This circuit board is the head and back of a small 9 V robot that beginners solder; 5,000 are needed a year. Measure from midway between the two motors, x left and y rearward. Two motor end plates rise at 45 degrees from x = ±1.4 to ±12.3 mm and carry it; at its height they span y = ±7.9. Wires of 0.8 mm run straight down to motor tags at (6.2, -7.5), (4.4, 7.5) and the same points turned 180 degrees. Two 5 mm LEDs with 5.8 mm flanges look forward at x = ±8.7, flanges seated at y = -20.2. A domed silicone grommet, 12 mm across and 6 mm thick, stands on edge at (0, -17.8), its axis 1.2 mm below the board, and must turn stiffly; a 1.6 mm disc of 6 mm radius, with solder lobes to 8.8 mm on the side that looks forward, turns with it. Each LED wears a like grommet and disc ahead of its flange, centred at y = -24.2. Two slide switches, two transistors, the middle grommet's axle resistor and eight wires are also soldered on, and two leaded freewheel diodes lie flat on the underside, one over each motor. A hand presses with 30 N.

Leaded parts and a routed outline suit a two-layer FR4 board, 1.6 mm thick. The body is 22.8 mm wide, so its lower edges land on the end plates just inside their outer ends. The edges run straight for 15.5 mm, nearly as long as the plates are there. Under 30 N the weakest line, through the switch holes, sees about 32 MPa.

In front the board widens to a round head of 15.3 mm radius, which leaves material outside both LEDs. Each LED has a recess 6.8 mm wide that seats its flange.

The grommet's notch is lens-shaped like its domes and 5.6 mm at the widest, so it squeezes them by a few tenths of a millimetre and keeps the setting. It ends square, 2.6 mm wide and 6.3 mm behind the axis, so the disc's rim passes with 0.4 mm to spare.

Component holes are 0.9 mm. The two diodes need none, as their leads are soldered to flat pads on the underside. Those for the motor wires are 1.2 mm, so a wire can lean towards its tag.

The model, in CadQuery:

```python
"""Main board."""

import cadquery as cq
from math import cos, radians, sin, sqrt

SPLAY = 45  # each shaft from the vertical
BRACKET_LEG = 27  # each motor lies on one leg of an angle bracket, whose apex is midway between them
MOTOR_FLATS = 15.4
MOTOR_L = 25
TAG_R, TAG_TURN = 7.6, 10  # solder tags on the end plate
TAG_EYE_AT = 2.2
PCB_T = 1.6
BOARD_W = 22.8
BOARD_REAR, BOARD_SHOULDER = 12.4, 7.9
HEAD_Y, BOARD_HEAD_R = -17.8, 15.3  # centre of the round head, over the middle grommet
BOARD_FRONT = -23.1
NOTCH_W, NOTCH_MOUTH, NOTCH_END_W = 5.6, 2.8, 2.6  # squeezes each dome of the middle grommet by 0.3 to 0.4
NOTCH_END, NOTCH_TIP = -12.4, -11.5  # its square end clears the rim of that grommet's disc
HORN_W = 1.6
LED_RECESS_W, ROUTER_R, NOTCH_END_R = 6.8, 0.5, 0.6
SWITCH_Y = {"power": 4.9, "mode": -5}
SWITCH_ROW, SWITCH_PITCH = 2.1, 2.5
WIRE_PAD_X, WIRE_PAD_Y = (2.1, 6, 10.4), -10.6
SUPPLY_PAD = (2.3, 10.6)
TRANSISTOR_X, TRANSISTOR_Y, TRANSISTOR_STAGGER = 8.2, -14.2, 0.3
AXLE_PAD_X = 5.1
HOLE_D = 0.9
LINK_HOLE = 1.2
EYE_X, EYE_Y = 8.7, -24.2
GROMMET_T = 6
FLANGE_T = 1
TO92_PITCH, TO92_CRANK, TO92_SPLAY = 1.27, 0.9, (200, 90, -20)  # collector, base, emitter
S, C = sin(radians(SPLAY)), cos(radians(SPLAY))
AXIS_UP = MOTOR_FLATS / 2  # the shaft above the leg
MOTOR_FACE = BRACKET_LEG  # each motor's front is flush with the end of its leg
LED_SEAT = EYE_Y + GROMMET_T / 2 + FLANGE_T


def pos(x, y, z=0):
    return cq.Location((x, y, z))


def turned(angle):
    return cq.Location((0, 0, 0), (0, 0, 1), angle)


LEG = cq.Location(cq.Plane((0, 0, 0), (C, 0, S), (S, 0, -C)))  # x off the left leg, z down it
MOTOR_ON_LEG = LEG * pos(AXIS_UP, 0, MOTOR_FACE)
TAGS = [turned(turn - TAG_TURN) for turn in (0, 180)]  # front and rear tag of the left motor
TAG_EYES = [MOTOR_ON_LEG * tag * pos(0, TAG_R, -MOTOR_L - TAG_EYE_AT) for tag in TAGS]
TAG_SEATS = [eye.toTuple()[0] for eye in TAG_EYES]
MOTOR_PADS = [(side * seat[0], side * seat[1]) for side in (1, -1) for seat in TAG_SEATS]  # left front and rear, right rear and front
SWITCH_PINS = [(x, y) for x in (-SWITCH_ROW, SWITCH_ROW) for y in (-SWITCH_PITCH, 0, SWITCH_PITCH)]
TO92_LEADS = [pos((k - 1) * TO92_PITCH, 0) * turned(turn) for k, turn in enumerate(TO92_SPLAY)]
WIRE_PADS = sorted((side * x, WIRE_PAD_Y) for side in (1, -1) for x in WIRE_PAD_X)
SUPPLY_PADS = [(side * SUPPLY_PAD[0], SUPPLY_PAD[1]) for side in (-1, 1)]
AXLE_PADS = [(side * AXLE_PAD_X, HEAD_Y) for side in (1, -1)]
TRANSISTOR_SEATS = [pos(side * TRANSISTOR_X, TRANSISTOR_Y - side * TRANSISTOR_STAGGER) * turned(turn) for side, turn in ((1, 0), (-1, 180))]
TRANSISTOR_PADS = [[(seat * lead * pos(TO92_CRANK, 0)).toTuple()[0][:2] for lead in TO92_LEADS] for seat in TRANSISTOR_SEATS]
SWITCH_PADS = {name: [(x, at + y) for x, y in SWITCH_PINS] for name, at in SWITCH_Y.items()}


def main_board_blank():
    """A round head with a recess for each LED and a notch for the middle grommet, on a straight body."""
    side = BOARD_W / 2
    neck = HEAD_Y + sqrt(BOARD_HEAD_R**2 - side**2)
    tip = sqrt(BOARD_HEAD_R**2 - (BOARD_FRONT - HEAD_Y) ** 2)
    horn, inner, outer, step = NOTCH_MOUTH / 2 + HORN_W, EYE_X - LED_RECESS_W / 2, EYE_X + LED_RECESS_W / 2, LED_SEAT - FLANGE_T
    mouth, end = NOTCH_MOUTH / 2, NOTCH_END_W / 2
    recess = [(outer, step), (outer, LED_SEAT), (inner, LED_SEAT), (inner, step), (horn, BOARD_FRONT)]
    recess_corners = cq.selectors.BoxSelector((-BOARD_HEAD_R, step - 0.1, 0), (BOARD_HEAD_R, LED_SEAT + 0.1, PCB_T))
    notch_corners = cq.selectors.BoxSelector((-NOTCH_W / 2, NOTCH_TIP - 0.1, 0), (NOTCH_W / 2, NOTCH_TIP + 0.1, PCB_T))
    return (
        cq.Workplane("XY")
        .moveTo(-side, BOARD_SHOULDER)
        .threePointArc((0, BOARD_REAR), (side, BOARD_SHOULDER))
        .lineTo(side, neck)
        .threePointArc((BOARD_HEAD_R, HEAD_Y), (tip, BOARD_FRONT))
        .polyline([*recess, (mouth, BOARD_FRONT)], includeCurrent=True)
        .threePointArc((NOTCH_W / 2, HEAD_Y), (end, NOTCH_END))
        .lineTo(end, NOTCH_TIP)
        .lineTo(-end, NOTCH_TIP)
        .lineTo(-end, NOTCH_END)
        .threePointArc((-NOTCH_W / 2, HEAD_Y), (-mouth, BOARD_FRONT))
        .polyline([*((-x, y) for x, y in reversed(recess)), (-tip, BOARD_FRONT)], includeCurrent=True)
        .threePointArc((-BOARD_HEAD_R, HEAD_Y), (-side, neck))
        .close()
        .extrude(PCB_T)
        .edges("|Z")
        .edges(recess_corners)
        .fillet(ROUTER_R)
        .edges("|Z")
        .edges(notch_corners)
        .fillet(NOTCH_END_R)
    )


holes = [*WIRE_PADS, *SUPPLY_PADS, *AXLE_PADS, *sum(TRANSISTOR_PADS, []), *sum(SWITCH_PADS.values(), [])]
board = (
    main_board_blank()
    .faces(">Z")
    .workplane(origin=(0, 0, PCB_T))
    .pushPoints(holes)
    .hole(HOLE_D)
    .faces(">Z")
    .workplane(origin=(0, 0, PCB_T))
    .pushPoints(MOTOR_PADS)
    .hole(LINK_HOLE)
)

result = board
```
